- Two keys under a rotary table line it up with a slot of the machining centre's table. Clamping bolts then hold it.
- Datum: the flat underside of the table's housing. A groove in it is 18 mm wide and 4 mm deep and can be tapped. The keys sit in it with their centres 105 mm apart.
- The machine's slot is also 18 mm wide (DIN 650). Nothing may touch its floor.
- The keys stay on the housing when it is lifted off.
- Load: the table weighs 122 kg and is pushed against the slot's side during set-up. If the bolts slipped, the keys alone would meet the cutting force of 600 N. It can act across the slot at the middle of the faceplate, 140 mm in front of the front key's centre.
- Coolant and fine chips collect in the slot.
- 400 a year, two for each table.

The key is a plain block, because both slots are 18 mm wide and one ground width serves them.

- **Width, 17.98 mm:** this leaves 0.02 mm in an 18.00 mm slot. Over the 129 mm from end to end of the two keys' flanks, the pair can skew in it by 0.02 / 129, about 32 arc seconds.
- **Height, 9 mm:** 4 mm fill the housing's groove and 5 mm stand in the machine's slot.
- **Length, 25 mm:** if the bolts slipped, the front key would meet 600 × (140 + 105) / 105 = 1400 N. Its shorter flank, the 4 mm in the housing's groove, keeps at least 24 × 3 mm between the broken edges of key and groove. It then carries at most 1400 / (24 × 3) = 19 MPa, which marks neither key nor slot.
- **Screw:** one M5 is enough, as the groove stops the key from turning. Its head is sunk 0.5 mm below the key's face, and at least 3.7 mm of metal remain on each side of the counterbore.

The key is milled from flat C45 bar, hardened because it rubs along the slot at each set-up, and ground to width afterwards.

All outer edges have a 0.5 mm chamfer. With only 0.02 mm of play, sharp ones would catch on the slot's mouth as the table is lowered, and they could cut a hand when it is lifted off.

CAD program (build123d, mm):

```python
"""Guide key, drawn upside down: z = 0 is its lower face, 5 mm below the housing's underside, and z points down."""

from functools import cache
from math import acos, atan2, cos, degrees, hypot, pi, radians, sin
from build123d import *

RIGHT = (1, 0, 0)
FRONT = (0, -1, 0)
BACK = (0, 1, 0)
DOWN = (0, 0, -1)
UP = (0, 0, 1)
HANGING = (Align.CENTER, Align.CENTER, Align.MAX)
CUT = Mode.SUBTRACT
METRIC = {2: (0.4, 2.4, 4.5), 3: (0.5, 3.4, 6.5), 4: (0.7, 4.5, 8), 5: (0.8, 5.5, 9.5),
          6: (1, 6.6, 11), 8: (1.25, 9, 14), 10: (1.5, 11, 18)}  # pitch, clearance hole, counterbore

class Holes:
    """Like holes at several places."""

    def __init__(self, at, d, depth, kind="drill", pitch=0, sink=None):
        self.at, self.d, self.depth, self.kind, self.pitch, self.sink = at, d, depth, kind, pitch, sink

    def _replace(self, at, depth):
        return Holes(at, self.d, depth, self.kind, self.pitch, self.sink)


class Drive:
    """The sizes and places of one axis."""

    def __init__(self, name, body, frame, pose, hand, bearing, shoulder, hub, pilot, neck, bore, ring, ring_t, ring_bore, bolts,
                 collar, chamber, floor, seal, front_seal, brake, piston, boss, module, teeth, width, helix, centres, thread,
                 spur, driver, idler, gear, servo, key, pinion_z):
        self.name, self.body, self.frame, self.pose, self.hand = name, body, frame, pose, hand
        self.bearing, self.shoulder, self.hub, self.pilot, self.neck, self.bore = bearing, shoulder, hub, pilot, neck, bore
        self.ring, self.ring_t, self.ring_bore, self.bolts = ring, ring_t, ring_bore, bolts
        self.collar, self.chamber, self.floor, self.seal, self.front_seal = collar, chamber, floor, seal, front_seal
        self.brake, self.piston, self.boss = brake, piston, boss
        self.module, self.teeth, self.width, self.helix = module, teeth, width, helix
        self.centres, self.thread = centres, thread
        self.spur, self.driver, self.idler, self.gear = spur, driver, idler, gear
        self.servo, self.key, self.pinion_z = servo, key, pinion_z


def on(point, normal, x_dir=None):
    """A place on a face, with z out of the metal."""
    return Location(Plane(origin=point, x_dir=x_dir, z_dir=normal))


def circle(count, d, z=0, start=0, normal=UP):
    turns = [radians(start + 360 * k / count) for k in range(count)]
    return [on((d / 2 * cos(t), d / 2 * sin(t), z), normal) for t in turns]


def corners(width, height):
    return [Pos(x * width / 2, y * height / 2) for x in (-1, 1) for y in (-1, 1)]


def tapped(at, size, depth, sink=None):
    d, pitch = (size, METRIC[size][0]) if size in METRIC else size
    return Holes(at, d, depth, "tap", pitch, sink)


def tap_drill(h):
    """Diameter and depth of the hole under a thread."""
    return round(h.d - h.pitch, 1) if h.d < 14 else round(2 * (h.d - h.pitch)) / 2, round(h.depth + 3 * h.pitch, 1)


class Screws:
    """Like screws through one piece: its holes, where the heads bear, and the threads in the piece below."""

    def __init__(self, size, at, through, sunk=0):
        self.size, self.at, self.through = size, at, through
        self.d, self.length = map(int, size.split(" M")[1].split("x"))
        pitch, hole, room = METRIC[self.d]
        self.holes = Holes(at, hole, through, sink=(room, sunk) if sunk else None)
        self.seats = [p * Pos(Z=-sunk) for p in at]
        self.thread_depth = round(self.length - through + sunk + 2 * pitch, 1)

    def threads(self, place=Location(), which=slice(None)):
        return tapped([place * p * Pos(Z=-self.through) for p in self.at[which]], self.d, self.thread_depth)


TILT, TURN = 20, 2.5
HALF, DEPTH, HEIGHT, AXIS_Z = 156, 153, 273, 150
KEY_W, KEY_L, KEY_H, KEY_SLOT = 18, 25, 9, 4  # 18 h7 keys for a DIN 650 slot
FLANGE_R = 123
FLANGE_FRONT = -31
FLANGE_SEAT = -12
TABLE_Y = -125
NOSE_Y = -211
WORM_Z = -16
GEAR_FLOOR_Y = -34
CABLE_AT = (-37.5, 3)
TABLE_T = 30
TABLE_Z = 70
THROUGH_D = 25
ADAPTER_BACK = 214
TRAY_X = 169
MOTOR_Z = 66
GEAR_FLOOR_Z = 46
HOOD_FOOT_T = 8
SHEET = 1.5
PANEL_T = 4
TAG_T = 0.8
LAND_T = 3
COVER_T = 7
END_COVER = (138, 137, 8, 8)
HATCH = (66, 74, 7, 2)
GEAR_LID = (248, 124, 10, 2)
REAR_LEFT = -112
REAR_LOW = 38
REAR_HIGH = 252
MANIFOLD = (90, 70, 20)
BASE = Pos(Z=KEY_H - KEY_SLOT)  # the guide keys stand out below the housing
HEAD = BASE * Pos(Z=AXIS_Z) * Rot(Y=-TILT)
A = Drive(
    name="Tilt", body=BASE, frame=Pos(0, 90, AXIS_Z) * Rot(X=-90), pose=-TILT, hand=1,
    bearing=(140, 200, 25), shoulder=-30, hub=153, pilot=112, neck=110, bore=88, ring=226, ring_t=12, ring_bore=164, bolts=127,
    collar=20, chamber=180, floor=21, seal=(110, 130, 12), front_seal=(200, 230, 15), brake=36, piston=200, boss=130,
    module=2.5, teeth=64, width=24, helix=4.27, centres=97, thread=50, spur=2, driver=24, idler=40, gear=45,  # 1:120
    servo=(80, 185, 70, 19, 40), key=(6, 20, 3.5), pinion_z=12)  # servo 80 flange
C = Drive(
    name="Rotary", body=HEAD, frame=Pos(0, TABLE_Y, WORM_Z) * Rot(X=180), pose=-TURN, hand=-1,
    bearing=(80, 120, 16), shoulder=-25, hub=90, pilot=51, neck=50, bore=THROUGH_D, ring=150, ring_t=14, ring_bore=94, bolts=66,
    collar=15, chamber=108, floor=13, seal=(50, 65, 8), front_seal=(90, 110, 8), brake=25, piston=140, boss=70,
    module=1.85, teeth=54, width=20, helix=4.1, centres=63, thread=40, spur=1, driver=27, idler=38, gear=60,  # 1:120
    servo=(60, 125, 50, 14, 30), key=(5, 20, 3), pinion_z=6)  # servo 60 flange
AXES = (A, C)
THROW = 0.4
WORM_BEARING = (15, 35, 11)
SLEEVE_SUNK = 20
IDLER_BOSS = (19, 5)
DISC_GAP = 0.2
LINING_T = 1
LINING_W = 8
DISC_FRONT = DISC_GAP + LINING_T
LID_SEAT = 21
LID_BACK = 26
RING_END = 28
SPRING_Z = 5
SPRING_T = 0.5
MOTOR_PLATE_T = 10
DOWEL = (6, 20)
DOWEL_TURN = 67.5
DOG_T = 3
CLAMP = (46, 6, 12)
PAIR_Z = -17
CAP_Z = 7
TAKE_UP = 2
A.ball, C.ball, A.relief, C.relief = 2.5, 2, 0.03, 0.06  # each wheel's flanks are eased at the foot, so that its roots take a ball cutter
NIP = 0.2
TIGHT = 0.02
MOTOR_PLATE_AT = on((0, FLANGE_SEAT, 0), FRONT, RIGHT)
A.worm, C.worm = Pos(A.centres, A.frame.position.Y, GEAR_FLOOR_Z), on((C.centres, GEAR_FLOOR_Y, WORM_Z), FRONT, RIGHT)
A.mesh, C.mesh = AXIS_Z - GEAR_FLOOR_Z - TAKE_UP, GEAR_FLOOR_Y - TABLE_Y - TAKE_UP
A.mouth, C.mouth = HEIGHT - GEAR_FLOOR_Z, GEAR_FLOOR_Y - NOSE_Y
A.nose, C.nose = FLANGE_SEAT - A.frame.position.Y, WORM_Z + TABLE_T - TABLE_Z
for a in AXES:
    a.front, a.seat = a.shoulder - a.bearing[2], a.mouth - SLEEVE_SUNK
    a.pair = a.seat + PAIR_Z - TAKE_UP
    a.nut = a.pair + 2 * WORM_BEARING[2]
    a.to_idler, a.to_motor = a.spur * (a.gear + a.idler) / 2, a.spur * (a.driver + a.idler) / 2
SPAN = hypot(C.centres, WORM_Z)
A.swing = 0
C.swing = degrees(atan2(-WORM_Z, -C.centres) + acos((SPAN**2 + C.to_idler**2 - C.to_motor**2) / (2 * SPAN * C.to_idler)))
A.motor = on((A.centres + A.to_idler + A.to_motor, A.frame.position.Y, MOTOR_Z), DOWN, RIGHT)
C.motor = MOTOR_PLATE_AT * Pos(Z=-MOTOR_PLATE_T)


def meshed(gear, teeth, place, count):
    """The place, turned so that a gear of count teeth on it meshes with the given one."""
    out, back = (gear.inverse() * place).position, (place.inverse() * gear).position
    sense = Plane(gear).z_dir.dot(Plane(place).z_dir)
    return place * Rot(Z=degrees(atan2(back.Y, back.X) + (sense * atan2(out.Y, out.X) * teeth + pi) / count))


for a in AXES:
    a.stud = a.worm * Rot(Z=a.swing) * Pos(a.to_idler, 0, -IDLER_BOSS[1]) * Rot(X=180)
    a.cover, a.cap = a.worm * Pos(Z=a.mouth), a.worm * Pos(Z=a.seat)
    a.fixed = a.body * a.frame
    a.spindle = a.fixed * Rot(Z=a.pose)
    a.cylinder, a.disc = a.fixed * Pos(Z=a.brake), a.spindle * Pos(Z=a.brake)
    a.shaft = a.body * a.worm * Pos(Z=TAKE_UP) * Rot(Z=a.hand * a.pose * a.teeth)
    a.idler_at = meshed(a.shaft, a.gear, a.body * a.stud, a.idler)
    a.rotor = meshed(a.idler_at, a.idler, a.body * a.motor, a.driver)
    a.pinion = a.rotor * Pos(Z=a.pinion_z)
    a.pinion_hub = a.spur * (a.driver - 3)
    a.grub = tapped([on((0, a.pinion_hub / 2, 5), BACK)], 4, (a.pinion_hub - a.servo[3]) / 2 + 1)
    a.post = a.stud * Pos(Y=THROW)
    a.dowels = Holes(circle(2, a.bolts, a.shoulder - NIP, DOWEL_TURN), DOWEL[0] - TIGHT, DOWEL[1] / 2 + 1, "ream")
    a.dowel_seats = a.dowels._replace(at=circle(2, a.bolts, a.width / 2, DOWEL_TURN), depth=a.width / 2 - a.shoulder)
    a.dowel_ways = Holes(a.dowel_seats.at, METRIC[DOWEL[0]][1], a.dowel_seats.depth - a.dowels.depth)  # lets reamer and dowel in
    a.lining = (a.piston - 1 - 2 * LINING_W, a.piston - 1, LINING_T)
    a.spigot = a.piston + 2  # the cylinder's mouth, which the piston's O-ring passes without touching
C.cover *= Rot(Z=90)
ARROW_SCREWS = 6.5
SCREWS = {
    "Flange screw": Screws("ISO4762 M8x20", [Rot(Y=-t) * on((92, FLANGE_FRONT - 4, 0), FRONT)
                                             for t in (45, 90, 135, 180, 245, 270, 295)], 23, 13),
    "Faceplate screw": Screws("ISO4762 M8x35", circle(4, 64, start=45), TABLE_T, 8.5),
    "Top cover screw": Screws("ISO4762 M4x10", circle(2, 79), COVER_T, 4.5),
    "Side cover screw": Screws("ISO4762 M4x10", circle(2, 76), COVER_T, 4.5),
    "Head cover screw": Screws("ISO4762 M4x10", circle(2, 83), COVER_T, 4.5),
    "End cover screw": Screws("ISO4762 M5x12", corners(124, 120), END_COVER[3], 5.5),
    "Hatch screw": Screws("ISO7380 M4x8", corners(51, 59), HATCH[3]),
    "Pointer screw": Screws("ISO7045 M3x6", circle(2, 7, start=90), 1),
    "Nameplate screw": Screws("ISO7045 M3x4", corners(92, 51), TAG_T),
    "Tag screw": Screws("ISO7045 M2x4", circle(2, 28), TAG_T),
    "Arrow screw": Screws("ISO7045 M2x4", [Rot(Z=t) * on((FLANGE_R + TAG_T, 0, 0), RIGHT) for t in (-ARROW_SCREWS, ARROW_SCREWS)], TAG_T),
    "Adapter screw": Screws("ISO4762 M8x22", [on((TRAY_X, y, z), RIGHT)
                                              for y, z in ((13, 260), (13, 100), (136, 228), (136, 100))], TRAY_X - HALF, 3),
    "Hood screw": Screws("ISO4762 M5x16", [Pos(x, y, MOTOR_Z + HOOD_FOOT_T) for x, y in ((339, 12), (339, 118), (183, 12))], HOOD_FOOT_T),
    "Hood back screw": Screws("ISO7380 M4x8", [on((x, ADAPTER_BACK + PANEL_T + SHEET, z), BACK)
                                               for x, z in ((275, 120), (275, 260), (185, 276))], SHEET),
    "Panel screw": Screws("ISO4762 M5x12", [Pos(46, 90), Pos(46, -9), Pos(46, -108), Pos(-28, -108)], PANEL_T),
    "Rear cover screw": Screws("ISO7380 M4x10", [on((x, DEPTH + LAND_T, z), BACK) for x in (-121, -40, 40, 125)
                                                 for z in (29, 106, 184, 261) if x < REAR_LEFT or not REAR_LOW < z < REAR_HIGH], LAND_T),
    "Rear end screw": Screws("ISO4762 M5x20", [on((TRAY_X, 196, z), RIGHT) for z in (120, 232)], TRAY_X - HALF),
    "Clamp screw": Screws("ISO7380 M4x16", [on((x, CLAMP[1], 0), BACK) for x in (-12.5, 9.5)], 2 * CLAMP[1]),
    "Gear lid screw": Screws("ISO7380 M5x10", [Pos(x, y) for x in (-110, -20, 110) for y in (-56, 56)], GEAR_LID[3]),
    "Earth screw": Screws("ISO7045 M4x8", [Pos(262, 150, MOTOR_Z + 0.8)], 0.8),
    "Key screw": Screws("ISO4762 M5x12", [Location()], KEY_H, 5.5),
    "Manifold screw": Screws("ISO4762 M5x30", [Pos(-37, 9), Pos(38, -24)], MANIFOLD[2]),
    "Valve screw": Screws("ISO4762 M3x20", [Pos(x, -7, 15) for x in (-9.5, 9.5)], 15),
    "Switch screw": Screws("ISO4762 M3x12", circle(2, 18, start=90), 8),
    "Cap screw": Screws("ISO4762 M4x16", circle(4, 52, CAP_Z + 3, 45), CAP_Z + 3),
    "Motor plate screw": Screws("ISO4762 M5x12", circle(4, 104, start=45), MOTOR_PLATE_T, 5.5),
    "Tilt motor screw": Screws("ISO4762 M6x20", circle(4, 90, -8, 45, DOWN), 8),
    "Rotary motor screw": Screws("ISO4762 M5x16", circle(4, 70, -8, 45, DOWN), 8),
    "Tilt ring screw": Screws("ISO4762 M6x16", circle(8, 212, A.front - A.ring_t, normal=DOWN), A.ring_t, 6.5),
    "Rotary ring screw": Screws("ISO4762 M5x16", circle(6, 135, C.front - C.ring_t, normal=DOWN), C.ring_t, 6),
    "Tilt wheel screw": Screws("ISO4762 M6x45", circle(8, A.bolts, A.width / 2), A.width / 2 - A.shoulder, 6.5),
    "Rotary wheel screw": Screws("ISO4762 M6x40", circle(4, C.bolts, C.width / 2, 20), C.width / 2 - C.shoulder, 6.5),
    "Tilt disc screw": Screws("ISO4762 M5x40", circle(6, 98, RING_END + DOG_T), RING_END + DOG_T - DISC_FRONT),
    "Rotary disc screw": Screws("ISO4762 M5x30", circle(10, 37.5, RING_END), RING_END - DISC_FRONT, 5.5),  # class 12.9, on dry faces
    "Tilt cylinder screw": Screws("ISO7380 M5x12", [p for t in (20, 60, 120, 160) for p in circle(2, A.piston + 11, LID_BACK, t)],
                                  LID_BACK - LID_SEAT),
    "Rotary cylinder screw": Screws("ISO7380 M5x12", circle(6, C.piston + 11, LID_BACK), LID_BACK - LID_SEAT),
    **{f"{a.name} {name} screw": Screws("ISO7380 M4x5", circle(8, d, SPRING_Z, normal=DOWN), SPRING_T)
       for a in AXES for name, d in (("boss", a.boss - 10), ("piston", a.lining[0] - 10))},
    "Home dog": Screws("ISO4762 M4x8", [on((C.hub / 2, 0, WORM_Z - CABLE_AT[1]), RIGHT)], 0, 0.5),
}


def drill(*sets):
    add([place * Pos(Z=-depth) * (Solid.make_cone(d / 2, d / 2 + depth, depth) if h.kind == "chamfer" else Solid.make_cylinder(d / 2, depth))
         for h in sets for place in h.at for d, depth in filter(None, [(h.d, h.depth), h.sink, h.pitch and tap_drill(h)])], mode=CUT)


@cache
def make_guide_key():
    with BuildPart() as key:
        Box(KEY_W - 0.02, KEY_L, KEY_H, align=HANGING)
        chamfer(key.edges(), 0.5)  # leads it into the slot, and spares the hands
        drill(SCREWS["Key screw"].holes)
    return key.part


result = make_guide_key()
```
